The last piece of a robot arm carries the tool and houses a small circuit board. Distances are measured back from the tool face.

- The tool face follows ISO 9409-1-50-4-M6: 63 mm outside, a 31.5 H7 recess, four M6 threads on a 50 mm circle, and a 6 mm pin hole on the same circle.
- At 27 mm it meets a ring 76 mm across, with a 55 mm spigot 1.5 mm long. Nine M2.5 screws come through the ring on a 62 mm circle; the tenth place is left free for the connector.
- The board is 54 mm across, with three M2 screws on a 47 mm circle. It lies at 17 mm, and plugs stand on its rear side. Leads need some room in front of it.
- An M8 × 1 connector enters from the side at 21 mm.
- Seen from the rear and counted anticlockwise from the pin hole, the connector is at 90°, the board's screws are at 20°, 160° and 270°, and the free one of the ring's ten equal places is at 100.5°.

The last joint can twist the tool with 55 N m. The arm is sealed to IP54. We make 1,000 arms a year.

Tool face, board seat and ring register all share one axis, so this is a turned part with drilled holes. Black anodised 6061-T6 is light at the far end of the arm and holds the M6 threads well. At 55 N m each tool screw has to resist 55,000 / (4 × 25) = 550 N.

From the rear, a 55 mm bore takes the ring's spigot and the board, which lies on a ledge 10 mm deep. A 40 mm well in front of the ledge leaves 7 mm for leads. Then comes a closed 4 mm web, so no dust enters through the tool recess.

The M6 threads are 9.5 mm deep. They stand outside the well, with 2 mm of metal beside it and almost 6 mm under the ledge.

The wall round the board is 10.5 mm thick, enough for the M2.5 threads and the connector's cross hole. A shallow spot face gives the connector a flat seat on the round side.

CAD program (CadQuery, mm):

```python
"""Tool flange. z = 0 is the last joint's output face, 34 mm behind the tool face; z points away from the tool."""

import math
import cadquery as cq

EDGE = 0.4  # lead-in on turned edges
PITCH = {2: 0.4, 2.5: 0.45, 6: 1}
SKIN = 76  # outside of the branch that takes the plate
COUNT = 10
TWIST = 12
FIRST = (360 / COUNT - TWIST) / 2 - 1.5  # angle of the first screw

TOOL_FACE = -34
TOOL_RING_T = 7
TOOL_BORE = 55
TOOL_LEDGE = -17
TOOL_WELL = 40
TOOL_CIRCLE = 62
ISO_D, ISO_CIRCLE, ISO_RECESS, ISO_DEPTH = 63, 50, 31.5, 6
TOOL_SOCKET = (0, SKIN / 2 - 0.5, -13)
TOOL_BOARD_CIRCLE = 47
TOOL_BOARD_ANGLES = (20, 160, 270)


def polar(r, angle):
    return r * math.cos(math.radians(angle)), r * math.sin(math.radians(angle))


def circle(d, count, first=0):
    return [polar(d / 2, first + k * 360 / count) for k in range(count)]


def tapped(z, points, d, depth, into):
    """Tapped holes from a height on, up (into = 1) or down (into = -1). The depth is that of the thread."""
    face = cq.Workplane("XY", origin=(0, 0, z)).pushPoints(points)
    thread = face.circle(d / 2).extrude(into * depth)
    core = face.circle((d - PITCH[d]) / 2).extrude(into * (depth + 1.5 * PITCH[d] + 0.1), combine=False)
    return thread, core


TOOL_POINTS = circle(TOOL_CIRCLE, COUNT, FIRST + 180 / COUNT)
TOOL_BOARD_POINTS = [polar(TOOL_BOARD_CIRCLE / 2, angle) for angle in TOOL_BOARD_ANGLES]
ISO_POINTS, ISO_PIN = circle(ISO_CIRCLE, 4, 45), [(ISO_CIRCLE / 2, 0)]
TOOL_SCREWS = [p for p in TOOL_POINTS if p[1] < 0 or abs(p[0]) > 8]  # none over the socket


def tool_flange_profile():
    step = TOOL_FACE + ISO_DEPTH
    return [
        (ISO_RECESS / 2 + EDGE, TOOL_FACE),
        (ISO_D / 2 - EDGE, TOOL_FACE),
        (ISO_D / 2, TOOL_FACE + EDGE),
        (ISO_D / 2, step),
        (SKIN / 2 - 2, step),
        (SKIN / 2, step + 2),
        (SKIN / 2, -TOOL_RING_T - EDGE),
        (SKIN / 2 - EDGE, -TOOL_RING_T),
        (TOOL_BORE / 2 + EDGE, -TOOL_RING_T),
        (TOOL_BORE / 2, -TOOL_RING_T - EDGE),
        (TOOL_BORE / 2, TOOL_LEDGE),
        (TOOL_WELL / 2 + EDGE, TOOL_LEDGE),
        (TOOL_WELL / 2, TOOL_LEDGE - EDGE),
        (TOOL_WELL / 2, step + 4),
        (0, step + 4),
        (0, step),
        (ISO_RECESS / 2, step),
        (ISO_RECESS / 2, TOOL_FACE + EDGE),
    ]


def make_tool_flange():
    flange = cq.Workplane("XZ").polyline(tool_flange_profile()).close().revolve(360, (0, 0, 0), (0, 1, 0))

    # tool screws, ring screws, board screws
    for thread, core in (
        tapped(TOOL_FACE, ISO_POINTS, 6, 9.5, 1),
        tapped(-TOOL_RING_T, TOOL_SCREWS, 2.5, 6, -1),
        tapped(TOOL_LEDGE, TOOL_BOARD_POINTS, 2, 4.2, -1),
    ):
        flange = flange.cut(thread).cut(core)

    # tool pin
    flange = flange.cut(cq.Workplane("XY", origin=(0, 0, TOOL_FACE)).pushPoints(ISO_PIN).circle(3).extrude(8))

    # socket: M8 x 1, IEC 61076-2-104
    socket = cq.Workplane("XZ", origin=TOOL_SOCKET)
    return flange.cut(socket.circle(5).extrude(-3.5)).cut(socket.circle(4).extrude(11))


result = make_tool_flange()
```
